- Two of these join a tailstock's front and rear cheek plates into a stiff box on its base plate.
- Datum: base plate's top, and the front cheek's front face.
- The cheeks are 25 mm thick, with 350 mm between them, 510 mm wide, and their shoulders are 625 mm high.
- The quill pushes back with up to 36 kN, 690 mm above the base; both sides share it.
- Cables and hoses cross each side 260 mm behind the datum, 300 to 350 mm up, to a gear motor and other units inside. A hand must get in there to connect them.
- Indoors, with metal powder.
- 60 a year.

The quill's thrust tries to tip the cheeks: 36 kN × 0.69 m = 24.8 kN m at the base. Plates that stand along the thrust resist it best, so each side is one flat plate, 350 mm long to fill the gap between the cheeks and 570 mm high.

At 25 mm, the pair has a section modulus of 2 × 25 × 350²/6 = 1.02 million mm³ at its foot, and the stress is 24 MPa; across the hole, where the lever is 360 mm, it is about 27 MPa. Stiffness matters more here than strength, and the same plate as the cheeks keeps cutting and welding simple.

A 160 mm hole, centred 260 mm back and 330 mm up, passes the lines and a hand. It leaves 35 mm of plate before the rear cheek, which stiffens that edge. The plate is laser-cut from S235, all its edges are broken with the hand grinder, by at least 0.2 mm, and then it is welded in and painted. Left sharp from the laser, the hole's edges would cut a hand and chafe the hoses.

The part in build123d (millimetres):

```python
"""Tail side.

x runs back from the front cheek's front face, y from the middle of the plate's thickness.
z runs up from the floor, which lies 470 mm below the base plate's top.
"""

import math
from build123d import *

PLATE = 25
TAIL_BASE_Z = (445, 470)
REAR_CHEEK_X = 375
TAIL_MOTOR_X = 260
EDGE_BREAK = 0.2  # at least, with the hand grinder after cutting
X = Vector(1, 0, 0)
Y = Vector(0, 1, 0)
Z = Vector(0, 0, 1)
CUT = Mode.SUBTRACT
HERE = Location()


def about(half, middle=0):
    return (middle - half, middle + half)


def outline(points):
    """A face through (u, v) or (u, v, corner radius)."""
    corners = [Vector(p[0], p[1]) for p in points]
    arcs = []
    for k, point in enumerate(points):
        here, radius = corners[k], point[2] if len(point) > 2 else 0
        back, on = (corners[k - 1] - here).normalized(), (corners[(k + 1) % len(points)] - here).normalized()
        half = math.radians(back.get_angle(on)) / 2
        reach = radius / math.tan(half)
        crown = here + (back + on).normalized() * (radius / math.sin(half) - radius) if radius else None
        arcs.append((here + back * reach, crown, here + on * reach))
    edges = []
    for (start, crown, end), following in zip(arcs, arcs[1:] + arcs[:1]):
        if crown is not None:
            edges.append(Edge.make_three_point_arc(start, crown, end))
        if (following[0] - end).length > 1e-6:
            edges.append(Edge.make_line(end, following[0]))
    return Face(Wire(edges))


def rectangle(u, v, r=0):
    return [(u[0], v[0], r), (u[1], v[0], r), (u[1], v[1], r), (u[0], v[1], r)]


def across(axis, at):
    """The sketch plane across an axis: (y, z) across x, (x, z) across y, (x, y) across z."""
    return Plane.YZ.offset(at) if axis == X else Plane.XZ.offset(-at) if axis == Y else Plane.XY.offset(at)


def slab(axis, span, points, mode=Mode.ADD, at=HERE):
    """Extrudes an outline along an axis."""
    extrude(at * (across(axis, span[0]) * outline(points)), span[1] - span[0], dir=Plane(at).from_local_coords(axis) - at.position, mode=mode)


def block(x, y, z, mode=Mode.ADD, r=0):
    slab(Z, z, rectangle(x, y, r), mode)


def rods(axis, span, d, centres=((0, 0),), mode=Mode.ADD):
    """Extrudes circles along an axis."""
    extrude([across(axis, span[0]) * Pos(*centre) * Face(Wire.make_circle(d / 2)) for centre in centres], span[1] - span[0], dir=axis, mode=mode)


TAIL_FLOOR = TAIL_BASE_Z[1]

with BuildPart() as side:
    block((PLATE, REAR_CHEEK_X), about(PLATE / 2), (TAIL_FLOOR, 1040))
    chamfer(side.edges(), EDGE_BREAK)
    rods(Y, about(PLATE), 160, [(TAIL_MOTOR_X, 800)], CUT)
    chamfer(side.edges().filter_by(GeomType.CIRCLE), EDGE_BREAK)  # a hand and hoses pass here

result = side.part
```
